The whole ROV hangs from one post, and this is the piece between that post and the deck. The post is 316 box section, 80 mm fore and aft by 50 across, open at its lower end. It stands over two aluminium beams that run athwart, each 50 mm wide, with their centres 100 mm apart. M12 bolts pass through bushes in the beams at the corners of a 110 mm square centred on the post.

The vehicle weighs about 550 kg and may hang 15° off plumb. At the foot of the post that makes a lift of 5.2 kN and a sideways moment of 1.27 kN m.

The tether, 20 mm across, comes down beside the post, 55 mm to port of its centre, and passes between the beams. The post must drain. Sea water; one per vehicle, 12 a year.

The moment sets the thickness. Across the 110 mm between bolt rows, 1.27 kN m pulls 11.5 kN on one pair of bolts, and the lift adds 2.6 kN. The bolts stand 30 mm outside the post's face, so the plate bends with 14.1 kN × 30 mm = 423 N m. At 15 mm thick and 150 wide its modulus is 5,625 mm³, which gives 75 MPa against about 205 for 316 at yield.

The plate is 316, so that it welds to the post. It is laser cut, drilled, and passivated after welding. Its 150 mm reaches to the outer edges of both beams, and it is 170 mm long athwart.

The tether gets a slot 34 mm wide, open at the port edge, so it can be laid in from the side. The slot stops 9 mm short of the post, which leaves room for the weld. A 20 mm hole in the middle drains the post.

CAD program (CadQuery, mm):

```python
"""Lift foot."""

import cadquery as cq

CLEAR = {2.5: 2.9, 3: 3.4, 4: 4.5, 5: 5.5, 6: 6.6, 8: 9, 10: 11, 12: 13}  # ISO 273

LIFT_BOLTS = 110
TETHER_Y = -55

LIFT_FOOT = (150, 170)
LIFT_FOOT_T = 15
TETHER_D = 20

foot = (
    cq.Workplane("XY")
    .rect(*LIFT_FOOT)
    .extrude(LIFT_FOOT_T)
    .edges("|Z")
    .fillet(15)
    .faces(">Z")
    .workplane(origin=(0, 0, LIFT_FOOT_T))
    .circle(10)  # drains the post
    .cutThruAll()
    .pushPoints([(0, TETHER_Y + 4 - TETHER_D)])
    .slot2D(2 * TETHER_D + TETHER_D + 14, TETHER_D + 14, 90)
    .cutThruAll()
    .rarray(LIFT_BOLTS, LIFT_BOLTS, 2, 2)
    .hole(CLEAR[12])
)

result = foot
```
